Please design one half of a hollow panel that cools transformer oil in still outdoor air. Two identical halves meet face to face.

From the panel's centre, 88.9 mm pipes cross square to it at 1,000 mm above and below. The upper pipe is laid in from above. Its port is a slot 10 wide, reaching 53° to each side of the panel's centreline; the lower pipe has two 14 mm holes, 35° to each side. Air must leave upward and oil downward.

Bracing bars, 25 wide, lie against the panel's long edges, 260 mm either side of centre. Each crossing needs 200 mm² of landing, clear of the oil-tight joint. Panels stand at 45 mm pitch, with at least 30 mm of air between their main faces.

Oil reaches 105 °C and 1 bar, which may leave no set; the leak test is 2 bar. The tank shakes at 100 Hz.

We need 4,000 a year, plus 68,000 of a version 400 mm longer that may share tooling.

Thin sheet must hold pressure over a large face, so the halves are tied together at many points. I press them from 1.2 mm DC01, a drawing steel that welds well. The section and ends suit both lengths, so one die set with a removable middle block could serve.

Six grooves at 74 mm pitch form seven channels, 4.5 mm deep. Spot welds 30 mm apart in the grooves each carry 0.2 × 74 × 30 = 444 N at 2 bar. Two flutes stiffen each channel; freedom from set and hum must be tested. The panel is 11.4 mm thick, leaving 33.6 mm for air.

Walls slope at 30° with inside radii of 3 mm, for easy drawing. A flat rim takes the seam weld. One long edge turns into a 12 mm lip over the other half's cut edge; its flat 8.4 mm gives each bar 210 mm².

The mouths flare to 20 mm inside the pair, covering the ports. Their open, nearly half-round saddles let the pipe drop in. The ends slope 8°, so air and oil run to the pipes.

The part in build123d (millimetres):

```python
"""Short shell. The origin is the panel's centre, in the plane where the halves meet; +x is up and +z faces the air."""

from math import cos, radians, tan
from build123d import *

SHORT_CENTRES = 2000
WELD_GAP = 0.1  # weld beads and spot marks are left off
WIDTH = 520
SHEET = 1.2  # for 1 bar in service and a leak test at 2 bar
CORNER_DROP, END_SLOPE, CORNER_R = 32, 8, 3
RIM, PILLOW_CORNER_R = 14, 25
LIP, LIP_R = 12, 2.4  # one long edge is turned over the other shell's cut edge, and takes the straps' welds clear of the seam
DEPTH, WALL_SLOPE, BEND_R = 4.5, 30, 3
CHANNELS, CHANNEL_PITCH = 7, 74
GROOVE_FLOOR = 10  # takes spot welds of 6, 30 apart
GROOVE_ENDS = (70, 58, 85, 85, 58, 70)  # short of the header's axis
FLUTE_W, FLUTE_DEPTH, FLUTE_PITCH, FLUTE_END = 8, 1.2, 20, 85
MOUTH_R, MOUTH_DEPTH = 52, 10  # flare round the header's port
SADDLE_PLAY = 0.4  # a side, for the pipe's tolerance; the pipe seats in the saddle's root
PIPE_D = 88.9
PIPE_R = PIPE_D / 2
SADDLE_R = PIPE_R + WELD_GAP


def panel_outline(centres, inset, radius, shift=0):
    """Six-sided outline along x; its ends fall from the headers to the corners. Its long sides may be shifted along y."""
    slope = radians(END_SLOPE)
    side = WIDTH / 2 - inset
    apex = centres / 2 - CORNER_DROP + WIDTH / 2 * tan(slope) - inset / cos(slope)
    end = [(apex - abs(y) * tan(slope), y) for y in (shift - side, 0, shift + side)]
    with BuildSketch() as outline:
        Polygon(*end, *[(-x, y) for x, y in reversed(end)], align=None)
        fillet(outline.vertices(), radius)
    return outline.sketch


def shell_form(centres, skin, margin=20):
    """All that lies under a shell's oil side (skin = 0) or its air side (skin = SHEET)."""
    run = 1 / tan(radians(WALL_SLOPE))
    grow = skin * tan(radians(WALL_SLOPE / 2))
    convex, concave = BEND_R + skin, BEND_R + SHEET - skin
    crest, mouth = DEPTH + skin, MOUTH_DEPTH + skin
    pillow = panel_outline(centres, RIM - grow, PILLOW_CORNER_R + grow).moved(Pos(0, 0, skin))
    with BuildPart() as flute:
        with BuildSketch():
            Rectangle(centres - 2 * (FLUTE_END + grow), FLUTE_W - 2 * grow)
        extrude(amount=FLUTE_DEPTH, taper=90 - WALL_SLOPE)
    with BuildPart() as form:
        # pillow, flared at both mouths
        Box(2 * centres, WIDTH, 2 * crest)
        with Locations((0, 0, (crest + mouth) / 2)), GridLocations(centres, 0, 2, 1):
            Cone(MOUTH_R + grow + (mouth - crest) * run, MOUTH_R + grow, mouth - crest)
        fillet(form.edges().filter_by(GeomType.CIRCLE).group_by(Axis.Z)[0], concave)
        fillet(form.edges().group_by(Axis.Z)[-1], convex)
        extrude(pillow, MOUTH_DEPTH + 1, taper=90 - WALL_SLOPE, mode=Mode.INTERSECT)
        walls = [f for f in form.faces() if f.bounding_box().min.Z < skin + 0.1 < f.bounding_box().max.Z]
        fillet([e for f in walls for e in f.edges() if e.bounding_box().min.Z > crest - 0.1], convex)
        # flat rim for the seam weld
        with BuildSketch(Plane.XY.offset(skin)):
            with Locations((0, SHEET - skin - WIDTH / 2)):
                Rectangle(centres + 2 * margin, WIDTH + margin, align=(Align.CENTER, Align.MIN))
        extrude(amount=-margin - skin)
        fillet(form.faces().filter_by(Plane.XY).sort_by(Axis.Z)[1].inner_wires()[0].edges(), concave)
        # grooves for the spot welds
        with BuildSketch(Plane.XY.offset(skin)):
            for place, end in zip(GridLocations(0, CHANNEL_PITCH, 1, CHANNELS - 1).local_locations, GROOVE_ENDS):
                with Locations(place):
                    SlotOverall(centres - 2 * (end + grow), GROOVE_FLOOR - 2 * grow)
        extrude(amount=DEPTH + 1, taper=WALL_SLOPE - 90, mode=Mode.SUBTRACT)
        # two stiffening flutes in each channel
        with Locations(Location((0, 0, crest), (180, 0, 0))):
            with GridLocations(0, CHANNEL_PITCH, 1, CHANNELS), GridLocations(0, FLUTE_PITCH, 1, 2):
                add(flute.part, mode=Mode.SUBTRACT)
        levels = form.faces().filter_by(Plane.XY).group_by(Axis.Z)
        fillet([e for f in levels[1] + levels[2] if not f.inner_wires() for e in f.edges()], concave)
        top = form.faces().filter_by(Plane.XY).group_by(Axis.Z)[3][0]
        fillet([e for w in top.inner_wires() for e in w.edges()], convex)
        # bend of the lip
        fillet(form.faces().sort_by(Axis.Y)[0].edges().sort_by(Axis.Z)[-1], LIP_R + skin)
    return form.part


centres = SHORT_CENTRES

air_side, oil_side = shell_form(centres, SHEET), shell_form(centres, 0)
outline = panel_outline(centres, 0, CORNER_R, -SHEET - LIP_R)  # the plain edge ends where the other shell's bend begins
with BuildPart() as shell:
    add(air_side)
    with BuildSketch(Plane.XY.offset(SHEET - LIP)):
        add(outline)
        with GridLocations(centres + 2 * SADDLE_PLAY, 0, 2, 1):
            Circle(SADDLE_R + SADDLE_PLAY, mode=Mode.SUBTRACT)
    extrude(amount=LIP + MOUTH_DEPTH + SHEET, mode=Mode.INTERSECT)
    add(oil_side, mode=Mode.SUBTRACT)

result = shell.part
```
